A small motor in a robot's upper arm turns the tool flange through a toothed belt. This is the pulley at the far end of the belt.

Positions run outward from the shim on which the pulley's hub bears.
- Shaft: 7.98 mm, from 0 to 13 mm, with a flat 3.5 mm from the axis between 0.5 and 6.5 mm.
- Belt: HTD 3M, 6 mm wide, from 6.5 to 12.5 mm, on centres 339 mm apart. The motor's pulley has 24 teeth and flanges; the reduction is 1.5:1.
- Another belt's pulley ends at -1 mm. A cover begins at 15.5 mm.
- Torque 1.65 N m at peak, reversing, at over 3600 rpm; keep the inertia low.
- Dry, inside a closed cover.
- 500 pieces a year.

The reduction asks for 36 teeth, which makes the rim 33.6 mm across. Aluminium 6061-T6 keeps the inertia down, and the belt pulls with only 1.65 / 0.0172 = 96 N.

The grooves need no special cutter. Thirty-six holes of 1.9 mm are drilled on a 33 mm circle, and the rim is turned down until they open. Each becomes a round groove about 1.25 mm deep, and tumbling rounds the tips.

The rim is 7.5 mm wide, which leaves the belt 1 mm on one side and 0.5 mm on the other. Without flanges here the belt could wander off it: those on the motor's pulley are enough only up to about eight times that pulley's diameter, 8 x 22.9 = 183 mm, and the centres are 339 mm apart. So it has two flanges, 38 mm across, 1 mm thick and bored 17 mm, pressed and bonded against the rim's faces after tumbling: one over the hub, the other over a 17 mm shoulder from 13 to 14 mm, which still clears the cover by 1.5 mm. They are of the same aluminium, and add 5 g. The pulley goes onto the shaft with the belt already round it.

The 17 mm hub spaces the rim out from the other pulley and holds an M3 set screw at 2.7 mm, over the shaft's flat. The bore is slightly relieved at the shim end.

The model, in build123d:

```python
"""T pulley. z runs outward along the shaft; the shim, the brief's zero, is at z = 109."""

import math
from collections import namedtuple
from build123d import *

X, Y, Z = Vector(1, 0, 0), Vector(0, 1, 0), Vector(0, 0, 1)
CUT = Mode.SUBTRACT
PITCH = {3: 0.5, 4: 0.7, 5: 0.8, 6: 1, 8: 1.25, 10: 1.5, 12: 1.75, 16: 2}
LEAD_IN = 0.5
POINT = 0.3  # a 118 degree drill's point, in diameters
Flat = namedtuple("Flat", "face size stock r bore", defaults=(4, 12, 0))  # a round or rectangular patch faced down to the plane
Seat = namedtuple("Seat", "face d depth core fit lead", defaults=(0, True, True))  # a round pocket; core: what is open already; lead: a fit's edge is chamfered
Spigot = namedtuple("Spigot", "face d height field")  # a round boss left standing on a faced field
Holes = namedtuple("Holes", "face at d depth kind spot pitch drilled", defaults=("drill", None, None, None))
Pocket = namedtuple("Pocket", "face size depth r")  # a rectangular pocket with corners of radius r
Turned = namedtuple("Turned", "outer inner edge", defaults=((), LEAD_IN))  # (diameter, z) from the low end up


def face(out, x=0, y=0, z=0):
    """The plane through (x, y, z) that looks along out."""
    return Plane((x, y, z), x_dir=Y if abs(out.X) > 0.99 else X, z_dir=out)


def polar(r, angle):
    return r * math.cos(math.radians(angle)), r * math.sin(math.radians(angle))


def ring(pcd, count, start=0):
    return [polar(pcd / 2, start + 360 * k / count) for k in range(count)]


def steps(z, *lands):
    """A stepped profile from z upward: each land is (diameter, z at which it ends)."""
    starts = [z, *(end for _, end in lands)]
    return [p for (d, end), start in zip(lands, starts) for p in ((d, start), (d, end))]


def contour(t):
    """The closed half section (radius, z) of a turned piece, with its square outer edges chamfered."""
    inner = t.inner or [(0, t.outer[0][1]), (0, t.outer[-1][1])]
    loop, out = [Vector(d / 2, z) for d, z in (*t.outer, *inner[::-1])], []
    for a, b, c in zip([loop[-1], *loop], loop, [*loop[1:], loop[0]]):
        u, v = (b - a).normalized(), (c - b).normalized()
        edge = min(t.edge, 0.4 * (b - a).length, 0.4 * (c - b).length)
        out += [b - u * edge, b + v * edge] if b.X > 0 and edge >= 0.2 and u.cross(v).Z > 0.95 else [b]
    return [(round(p.X, 4), round(p.Y, 4)) for p in out]


def outline(plane, points):
    """A sketch through points (u, v) or (u, v, corner radius)."""
    corners = [p[:2] for p in points]
    area = sum(a[0] * b[1] - a[1] * b[0] for a, b in zip(corners, corners[1:] + corners[:1]))
    with BuildSketch(plane) as sketch:
        Polygon(*corners[::1 if area > 0 else -1], align=None)
        for p in points:
            if len(p) > 2:
                fillet(sketch.vertices().sort_by_distance((p[0], p[1], 0))[0], p[2])
    return sketch.sketch


def spin(points, plane=Plane.XY, mode=Mode.ADD):
    """Revolves (radius, height[, corner radius]) about the plane's normal."""
    side = Plane(plane.origin, x_dir=plane.x_dir, z_dir=-plane.y_dir)
    revolve(outline(side, points), Axis(plane.origin, plane.z_dir), mode=mode)


def rod(plane, d, z0, z1, at=((0, 0),), mode=Mode.ADD):
    with BuildSketch(plane.offset(z0)) as sketch:
        with Locations(*at):
            Circle(d / 2)
    extrude(sketch.sketch, z1 - z0, mode=mode)


def pad(plane, w, h, z0, z1, r=0, at=((0, 0),), mode=Mode.ADD):
    with BuildSketch(plane.offset(z0)) as sketch:
        with Locations(*at):
            RectangleRounded(w, h, r) if r else Rectangle(w, h)
    extrude(sketch.sketch, z1 - z0, mode=mode)


def tap_drill(h):
    """Diameter and depth to which a hole is drilled."""
    pitch = h.pitch or PITCH.get(h.d)
    return (round((h.d - pitch) * 20) / 20, h.drilled or h.depth + 2 * pitch) if h.kind == "tap" else (round(h.d - 0.2, 1), h.depth + 1) if h.kind == "ream" else (h.d, h.depth)


def machine(*features):
    """Cuts machined features into the part that is being built."""
    for f in features:
        if isinstance(f, Flat) and isinstance(f.size, tuple):
            pad(f.face, *f.size, 0, f.stock, f.r, mode=CUT)
        elif isinstance(f, Flat):
            rod(f.face, f.size, 0, f.stock, mode=CUT)
        elif isinstance(f, Seat):
            r = f.d / 2
            spin([(0, -f.depth), (r, -f.depth), *([(r, -LEAD_IN), (r + LEAD_IN, 0)] if f.fit and f.lead else [(r, 0)]), (0, 0)], f.face, CUT)
        elif isinstance(f, Pocket):
            pad(f.face, *f.size, -f.depth, 0, f.r, mode=CUT)
        elif isinstance(f, Spigot):
            r = f.d / 2
            spin([(r, 0), (f.field / 2, 0), (f.field / 2, f.height), (r - LEAD_IN, f.height), (r, f.height - LEAD_IN)], f.face, CUT)
        else:
            d, depth = tap_drill(f)
            points = [(0, -depth - POINT * d), (d / 2, -depth), *([(d / 2, -f.depth), (f.d / 2, -f.depth)] if d < f.d else []), (f.d / 2, 0)]
            points += [(f.spot[0] / 2, 0), (f.spot[0] / 2, f.spot[1]), (0, f.spot[1])] if f.spot else [(0, 0)]
            with BuildPart(mode=Mode.PRIVATE) as hole:
                spin(points)
            add([f.face.location * Pos(*p) * hole.part for p in f.at], mode=CUT)


BACKLASH = 0.06  # of the module, on each wheel


def tooth_outline(module, teeth, backlash=BACKLASH):
    """The outline of a 20 degree involute wheel, a tooth on +x."""
    pitch_r = module * teeth / 2
    base, tip, root = pitch_r * math.cos(math.radians(20)), pitch_r + module, pitch_r - 1.25 * module
    involute = lambda r: math.degrees(math.tan(a := math.acos(min(base / r, 1))) - a)
    half = lambda r: 90 / teeth - math.degrees(backlash / teeth) + involute(pitch_r) - involute(r)
    foot, edges = max(base, root), []
    for k in range(teeth):
        at = lambda r, side, k=k: Vector(*polar(r, 360 * k / teeth + side * half(r)))
        for side in (-1, 1):
            edges.append(Edge.make_three_point_arc(at(foot, side), at((foot + tip) / 2, side), at(tip, side)))
            if foot > root:
                edges.append(Edge.make_line(at(root, side), at(foot, side)))
        edges += [Edge.make_line(at(tip, -1), at(tip, 1)), Edge.make_line(at(root, 1), at(root, -1, k + 1))]
    return Wire.combine(edges)[0]


def cut_teeth(g):
    gaps = Face(Wire.make_circle(g.module * (g.teeth / 2 + 3)), [tooth_outline(g.module, g.teeth)])
    extrude(Pos(0, 0, g.z0) * gaps, g.z1 - g.z0, dir=Z, mode=CUT)


BELT_PITCH = 3
MOTOR_PULLEY_TEETH = 24
PULLEY_TEETH = 36
PULLEY_D, MOTOR_PULLEY_D = (round(n * BELT_PITCH / math.pi - 0.76, 1) for n in (PULLEY_TEETH, MOTOR_PULLEY_TEETH))
B_PULLEY = Turned(steps(94, (29, 100.5), (PULLEY_D, 108)), [(22.6, 94), (22, 94.3), (22, 108)], 0)
T_PULLEY = Turned(steps(109, (17, 114.5), (PULLEY_D, 122), (17, 123)), [(8.6, 109), (8, 109.3), (8, 123)], 0)
T_FLANGES = [Turned(steps(z, (38, z + 1)), steps(z, (17, z + 1)), 0) for z in (113.5, 122)]  # pressed and bonded on, over the hub and the shoulder
B_PULLEY_CUTS, T_PULLEY_CUTS = ([Holes(face(Z, z=t.outer[-1][1]), ring(PULLEY_D - 0.6, PULLEY_TEETH), 1.9, 9), Holes(face(X, t.outer[0][0] / 2, 0, t.outer[0][1] + 2.7), [(0, 0)], 3, 6, "tap")]
                                for t in (B_PULLEY, T_PULLEY))  # HTD 3M grooves and the set screw


def round_piece(shape, *features, gear=None, keyway=None, groove=None):
    with BuildPart() as part:
        spin(contour(shape))
        if gear:
            cut_teeth(gear)
        if groove:
            d, z0, z1 = groove
            spin([(d / 2, z0), (d, z0), (d, z1), (d / 2, z1)], mode=CUT)
        if keyway:
            width, floor = keyway
            pad(Plane.XY, floor, width, shape.outer[0][1], shape.outer[-1][1], at=[(floor / 2, 0)], mode=CUT)
        machine(*features)
    return part.part


with BuildPart() as pulley:
    add(round_piece(T_PULLEY, *T_PULLEY_CUTS))
    for flange in T_FLANGES:  # they go on after the grooves are cut, and close their ends
        add(round_piece(flange))

result = pulley.part
```
